Rope is laid into a snatch block by swinging this side of it away; 4,000 are needed a year, for outdoor work. Measured from its pivot, a 24.9 mm seat with 6.4 mm between shoulders, it covers a 110 mm sheave and hangs on a 20 mm bolt 114 mm up, with 19.6 kN between the two and twice that in proof. The bolt is plain for only 5.5 mm from the inner shoulder, and a snap ring on it, 21.9 mm across, must be squeezed to 20.5 mm as it passes through from either side. A steel nut is welded outside, round the bolt, and a label is held by four 1.6 mm grooved pins, 3.5 mm deep, 27 mm to each side at heights of 34 and 70 mm.

Bearing on the bolt sets the thickness. The hole is 20.5 mm with a 22 mm countersink on each face to squeeze the ring, and that leaves 4.5 mm of a 6 mm plate: 19,620 / (20 × 4.5) = 218 MPa, 436 in proof. A 5 mm plate would reach 561, more than 1.5 times the yield of S355. Six millimetres also leaves 0.4 mm between the shoulders, so the plate swings freely.

The hole sits at 113.8 mm, 0.2 low. Its upper edge then comes within 0.05 mm of the bolt, and the plate bears on the plain shank before the welded nut's thread can take load.

S355 welds well and is laser cut, so the outline needs no tool: 57 mm radius round the pivot, 2 mm beyond the sheave, tapering to 31 mm round the bolt. The pivot hole is 25 mm. The pin holes are blind, 4.5 mm deep.

CAD program (CadQuery, mm):

```python
"""Swing plate."""

from math import asin, cos, degrees, radians, sin
import cadquery as cq

PLATE_T = 6
PLATE_R, PLATE_TOP_R, CENTRES = 57, 31, 114
PIN_HOLE, BOLT_HOLE = 25, 20.5
GATE_HOLE_AT = CENTRES - 0.2  # low, so that the swing plate bears on the bolt's plain shank and not on its thread
LABEL_W = 60
LABEL_H = 42
LABEL_UP = 52
LABEL_INSET = 3
STUD_D = 1.6
STUD_DEPTH = 4.5
STUDS = [(i * (LABEL_W / 2 - LABEL_INSET), j * (LABEL_H / 2 - LABEL_INSET)) for i in (-1, 1) for j in (-1, 1)]
RING_ROOM = 22


def polar(length, angle, up=0):
    return (length * cos(radians(angle)), up + length * sin(radians(angle)))


def plate_outline():
    side = degrees(asin((PLATE_R - PLATE_TOP_R) / CENTRES))
    return (
        cq.Workplane("XY")
        .moveTo(*polar(PLATE_R, 180 - side))
        .threePointArc((0, -PLATE_R), polar(PLATE_R, side))
        .lineTo(*polar(PLATE_TOP_R, side, CENTRES))
        .threePointArc((0, CENTRES + PLATE_TOP_R), polar(PLATE_TOP_R, 180 - side, CENTRES))
        .close()
    )


plate = (
    plate_outline()
    .extrude(PLATE_T)
    .faces(">Z").workplane(origin=(0, 0, 0))
    .hole(PIN_HOLE)
    .faces("<Z").workplane(origin=(0, GATE_HOLE_AT, 0))
    .cskHole(BOLT_HOLE, RING_ROOM, 90)
    .faces(">Z").workplane(origin=(0, GATE_HOLE_AT, 0))
    .cskHole(BOLT_HOLE, RING_ROOM, 90)
    .faces(">Z").workplane(origin=(0, LABEL_UP, 0))
    .pushPoints(STUDS)
    .hole(STUD_D, STUD_DEPTH)
)

result = plate
```
